This part joins the piston rod of a knee damper to the cross pin of the knee head. Datum: the pin's axis.

- Bush for the pin: 12.04 mm outside, 12 mm long, to be pressed in.
- Rod: 10 mm, with a shoulder 21 mm below the datum and above it an M8×1 stud, 10 mm long.
- Fork round the part: 14.4 mm wide. Its floor is upright, 9.8 mm in front of the datum. With the knee straight, the damper leans 8.6°, so that its lower end comes nearer to that floor. Bending the knee opens the gap.
- The rod pushes with up to 10.8 kN and pulls with up to 9.1 kN, at each step in lesser measure.
- The rod's thread must not disturb the bush's seat.
- Quantity: 1,000 a year.

The fork's floor sets the outline. At the rod's shoulder the lean moves the part 3.1 mm toward the floor. A foot 12 mm wide with 1 mm corners then reaches 8.9 mm and clears by over 0.8; one of 14 mm would touch. Round the pin the radius is 9 mm. The outline runs straight from this circle to the foot.

It is a flat profile with two holes, so it is milled from 7075 and faced to 14 mm, which leaves 0.2 mm to each cheek.

The push goes into the foot. About 7 mm of M8×1 thread could carry all 10.8 kN at roughly 100 MPa of shear, without the shoulder's help. The pull goes round the bush, through two walls of 3 × 14 mm: 108 MPa.

The thread is tapped 11.5 mm deep, in a 7 mm hole 13 mm deep with a flat end. That ends 2 mm below the bush's bore, so the press seat stays whole. The point of a common 118° drill is 2.1 mm long and would break into the bore if the drill went 13 mm deep at its full diameter. So the drill stops at 10.5 mm, and a 7 mm end mill takes the hole to 13 mm.

The model, in OpenSCAD:

```openscad
// Rod eye.

$fn = 96;

ROD_THREAD = 8;
BUSH_D = 12;
EYE_R = 9;
EYE_W = 14;
EYE_DROP = 21;
EYE_FOOT = 12;
EYE_THREAD = [11.5, 13];  // tapped and bored so deep, with a flat end: the bush's seat stays whole
SIDES = [1, -1];
eps = 0.01;

module eye_profile() {
    hull() {
        circle(r = EYE_R);
        for (side = SIDES)
            translate([side * (EYE_FOOT / 2 - 1), 1 - EYE_DROP])
                circle(r = 1);
    }
}

module eye() {
    difference() {
        rotate([90, 0, 90])
            linear_extrude(height = EYE_W, center = true)
                difference() {
                    eye_profile();
                    circle(d = BUSH_D);
                }
        translate([0, 0, -EYE_DROP - eps]) {
            cylinder(d = ROD_THREAD, h = EYE_THREAD[0] + eps);
            cylinder(d = ROD_THREAD - 1, h = EYE_THREAD[1] + eps);
        }
    }
}

eye();
```
